This part holds a 2.2 kW motor inside a sheet-steel cabinet, where it drives a belt going straight up. Positions count from the motor's shaft axis.

- Motor: 23 kg, face flange 160 mm, four M8 screws on a 130 mm circle at 45°. A separate ring takes its spigot.
- Pulley: 69 mm outside, fitted before the motor goes in from behind.
- The belt pulls up with about 0.9 kN, 43 mm in front of the flange. It needs 30 mm of height adjustment, by a screw whose 16 mm thick lug must be carried 114 to 130 mm above the axis.
- The cabinet's back wall is 237 mm to one side. A 38 mm square tube crosses the cabinet on the other side, centred 195 mm out, its top 160 mm below the axis.
- The motor runs at up to 29 turns a second; the mount must not resonate there.
- 20 a year.

A flat plate can use both supports: one edge welded to the back wall, the opposite lower corner to the cross tube. Held at one edge only, the motor's weight would swing on a free corner. The lowest resonance is estimated at 36 Hz, above the 29 turns a second, and is to be tested.

The plate is 9.53 mm S235, 447 mm wide and 320 mm high, so its lower edge lands on the tube. It also has room above the motor for the adjusting lug.

Four upright slots, 9 mm wide with 30 mm of travel, let the motor slide to tension the belt. The middle slot has the same travel and is 71 mm wide, so the 69 mm pulley passes through with the motor. About 9 mm of metal remains between it and the screw slots.

All openings are laser-cut in one go. The plate is painted after welding.

The part in OpenSCAD (millimetres):

```openscad
// Motor plate.

$fn = 96;

T3 = 3.04;
T10 = 9.53;
C8 = 9;
CAB_DEEP = 480;
TAKE_UP = 30;
MOTOR_PLATE_HIGH = 320;

y0 = -210;
y1 = CAB_DEEP / 2 - T3;

// Upright slot, centred, with its overall length and width
module slot(length, d) {
    hull()
        for (s = [-1, 1])
            translate([0, s * (length - d) / 2])
                circle(d = d);
}

rotate([90, 0, 90])
    linear_extrude(height = T10)
        difference() {
            translate([y0, -MOTOR_PLATE_HIGH / 2])
                square([y1 - y0, MOTOR_PLATE_HIGH]);

            slot(TAKE_UP + 71, 71);

            for (a = [45 : 90 : 315])
                translate(130 / 2 * [cos(a), sin(a)])
                    slot(TAKE_UP + C8, C8);
        }
```
